- Purpose: carry a drone's speed controller inside the end of an arm tube, cool it, and hold the lamp pod that closes the arm.
- Datum: the tube's axis below the motor's axis; x runs outward, z up.
- Tube: 25 mm outside, 23 mm inside, ending at x = 12.
- Controller: 44 x 18 x 8 mm, with a flat underside, from x = -47 to -3.
- Three 2.2 mm motor leads and a 1.4 mm lamp lead run from it out to the pod.
- An M3 screw comes down through clamp and tube at x = 6.
- Pod: flat back at x = 23, with a recess 12.8 mm across and 2.3 mm deep on the axis, and an M3 screw at z = -9.5.
- Heat: a few watts in hover. The motor, 87 mm across, covers the arm's end with its base at z = 30, so the propeller's wash reaches the end only round the motor and, warmed, through the windows in its bell and base.
- Rain, dust, -20 to +40 °C.
- Quantity: 240 a year.

The controller sits in a closed tube, so its heat must leave through metal. One piece of 6061 leads it from the shelf to fins in the open air under the motor. Nearly everything is round, so it is turned, and only the shelf is milled.

The tongue is 22.65 mm across and slides into the tube with 0.35 mm of play. Its shelf lies 5.5 mm below the axis, where it is 19.8 mm wide: enough for the 18 mm controller, whose top corners still clear the tube.

Outside the tube, three grooves 1.5 mm wide leave four fins of 28 mm on a 24 mm root, about 19 cm² in all. Whether that is enough on a hot day must be measured, with motor and propeller running: the fins lie 12 to 23 mm from the motor's axis, in its lee, where the air is slower than in the open wash.

A 10 mm bore takes the four leads. It leaves 6.3 mm of wall for the M3 thread from above, so one screw fixes clamp, tube and sink. A 12.5 mm pilot centres the pod, and the M3 thread below it pulls the pod tight.

CAD program (FreeCAD, mm):

```python
"""Heat sink."""

import FreeCAD as App
import Part
from FreeCAD import Vector

MOTOR_R = 575
PITCH = {3: 0.5, 4: 0.7}
TUBE_D = 25
TUBE_END = MOTOR_R + 12
KEEPER_X = 6  # this screw pins saddle, tube and heat sink together
FIN_D, FIN_ROOT_D, FIN_FROM, FIN_TO, FIN_GAP = 28, 24, TUBE_END - MOTOR_R, 23, 1.5
FIN_GROOVES = [14, 17, 20]
SINK_TONGUE, TONGUE_D, SINK_FLAT, SINK_BORE, SINK_PILOT_D = 48, 22.65, -5.5, 10, 12.5
POD_SCREW_Z = -9.5
ALONG_X = Vector(1, 0, 0)


def rod(diameter, start, end):
    """A cylinder on the X axis, from start to end."""
    return Part.makeCylinder(diameter / 2, end - start, Vector(start, 0, 0), ALONG_X)


def bore(spot, normal, diameter, depth):
    """The cutter for a hole down from spot, against the normal."""
    return Part.makeCylinder(diameter / 2, depth, spot, normal * -1)


def drilled_depth(size, depth):
    return depth + 4 * PITCH[size]


def tapped(spot, normal, size, depth):
    """The cutter for a blind metric thread down from spot."""
    thread = bore(spot, normal, size, depth)
    return thread.fuse(bore(spot, normal, size - PITCH[size], drilled_depth(size, depth)))


SINK_THREAD = 7

tongue_tip = Part.makeCone(TONGUE_D / 2 - 1, TONGUE_D / 2, 1, Vector(-SINK_TONGUE, 0, 0), ALONG_X)
pilot_tip = Part.makeCone(SINK_PILOT_D / 2, SINK_PILOT_D / 2 - 0.3, 0.3, Vector(FIN_TO + 1.7, 0, 0), ALONG_X)
part = tongue_tip.multiFuse([
    rod(TONGUE_D, 1 - SINK_TONGUE, FIN_FROM),
    rod(FIN_D, FIN_FROM, FIN_TO),
    rod(SINK_PILOT_D, FIN_TO, FIN_TO + 1.7),
    pilot_tip,
]).removeSplitter()

for x in FIN_GROOVES:
    part = part.cut(rod(2 * FIN_D, x, x + FIN_GAP).cut(rod(FIN_ROOT_D, x, x + FIN_GAP)))

part = part.cut(Part.makeBox(SINK_TONGUE, TUBE_D, TUBE_D, Vector(-SINK_TONGUE, -TUBE_D / 2, SINK_FLAT)))
part = part.cut(rod(SINK_BORE, -SINK_TONGUE - 1, FIN_TO + 3))
part = part.cut(bore(Vector(KEEPER_X, 0, TUBE_D), Vector(0, 0, 1), 3, TUBE_D))
part = part.cut(tapped(Vector(FIN_TO, 0, POD_SCREW_Z), ALONG_X, 3, SINK_THREAD))

result = part.removeSplitter()
Part.show(result)
```
